- Carries the user's twist from a knob outside a toy drum to a clutch inside its spring motor.
- Positions along the shaft, in mm from the drum's centre, outward positive.
- Clutch hub: plastic, 1.98 bore, from −1.35 to 2.2, fitted from the inner end.
- A gear turns freely on the shaft: 2.15 bore from 3.0 to 12.85. Its inner face, at 3.0, may take the pull when someone tugs the knob.
- Drum wall at 31 to 32.4, with 0.3 of room round a 2 mm shaft and 0.4 below it.
- Knob: plastic, 1.98 blind bore from 32.7 to 38.
- Up to 100 N mm of twist. The 42 g toy may fall 850 mm on to the knob.
- 50,000 a year.

The bores call for 2 mm wire, and at 50,000 a year cold heading forms the collar that wire lacks. It is 3.4 mm across and 0.7 thick, and sits at 2.2 mm, between the clutch and the gear. The clutch is pressed home against one side. The other side bears on the gear when the knob is pulled, so no clip is needed.

The shaft runs from −1.2 to 38 mm, 39.2 in all, with both ends pointed over 0.3 mm to start the press fits. A twist of 100 N mm gives 16 × 100/(π × 2³) = 64 MPa, which is little.

With plain ends, the press fits don't carry that twist. The clutch then grips 2.8 mm of wire at some 15 MPa, and with a friction of 0.2 it slips at 0.2 × 15 × π × 2² × 2.8/2 = 53 N mm. The knob, with 4.7 mm at some 13 MPa, slips at 77 N mm, and both grips ease as the plastic creeps. So each end has a straight knurl of 16 crests, from −0.8 to 1.8 mm and from 33.5 to 37.5 mm, rolled to 2.1 mm across the crests. That bites 0.06 mm into both bores and still passes through the gear's 2.15. The twist puts 100 N on 16 × 0.06 × 2.6 = 2.5 mm² of crests in the clutch, or 40 MPa, and 26 MPa on those in the knob. A clutch of acetal yields at some 65 MPa and a knob of ABS at some 40, so both hold.

The fall decides the steel. A blow across the knob bends the 18 mm between gear and wall by at most 0.4 mm before the wall helps, at 3 × 210,000 × 1 × 0.4/18² = 780 MPa. Boron steel can be headed and knurled soft and hardened afterwards to stand that.

The part in FreeCAD (millimetres):

```python
"""Winding shaft, along z, which runs outward. z = 0 lies 2.8 mm inward of the drum's centre."""

import FreeCAD as App
import Part
from FreeCAD import Vector

CASE_WALL, GEAR_ROOM, SPRING_ROOM, PARTITION_T = 1.1, 13.2, 6.4, 1.2
GEAR_FACE, SPRING_FLOOR = GEAR_ROOM + CASE_WALL, -PARTITION_T - SPRING_ROOM
SPRING_FACE = SPRING_FLOOR - CASE_WALL
MOTOR_HALF = (GEAR_FACE - SPRING_FACE) / 2
MOTOR_X = MOTOR_HALF - GEAR_FACE  # where z = 0 lies, from the drum's centre; the motor is centred there
LEAD = 0.3
PAWL_TO = 5
SHAFT_D, SHAFT_FROM, SHAFT_END, SHAFT_COLLAR_D = 2, 1.6, 38, 3.4  # SHAFT_END is from the drum's centre, SHAFT_FROM from z = 0
COLLAR_T = 0.7
KNURLS, KNURL_D, KNURL_CRESTS = [(-0.8, 1.8), (33.5, 37.5)], 2.1, 16  # in the clutch and in the knob, from the drum's centre; KNURL_D is across the crests


def half_section(*points):
    """Half the section of a round piece, as (radius, z), to revolve about Z."""
    corners = [Vector(r, 0, z) for r, z in points]
    return Part.Face(Part.makePolygon(corners + corners[:1]))


def wire_profile(d, start, collar, collar_d, end):
    """(radius, z) of a wire with pointed ends and an upset collar, which begins at that z."""
    r = d / 2
    return [(0, start), (r - LEAD / 2, start), (r, start + LEAD), (r, collar), (collar_d / 2, collar), (collar_d / 2, collar + COLLAR_T),
            (r, collar + COLLAR_T), (r, end - LEAD), (r - LEAD / 2, end), (0, end)]


def shaft_profile():
    """The clutch is pressed home on the collar, which bears on the first gear when the knob is pulled."""
    return wire_profile(SHAFT_D, SHAFT_FROM, PAWL_TO, SHAFT_COLLAR_D, SHAFT_END - MOTOR_X)


shaft = half_section(*shaft_profile()).revolve(Vector(0, 0, 0), Vector(0, 0, 1), 360)
crest = KNURL_D - SHAFT_D  # its height; the lower half lies in the wire
ridges = []
for start, end in KNURLS:  # the shallow grooves rolled between the crests aren't drawn
    z = start - MOTOR_X
    corners = [Vector(KNURL_D / 2 - crest, -crest, z), Vector(KNURL_D / 2, 0, z), Vector(KNURL_D / 2 - crest, crest, z)]
    ridge = Part.Face(Part.makePolygon(corners + corners[:1])).extrude(Vector(0, 0, end - start))
    for i in range(KNURL_CRESTS):
        ridges.append(ridge.rotated(Vector(0, 0, 0), Vector(0, 0, 1), i * 360 / KNURL_CRESTS))

result = shaft.fuse(ridges).removeSplitter()
Part.show(result)
```
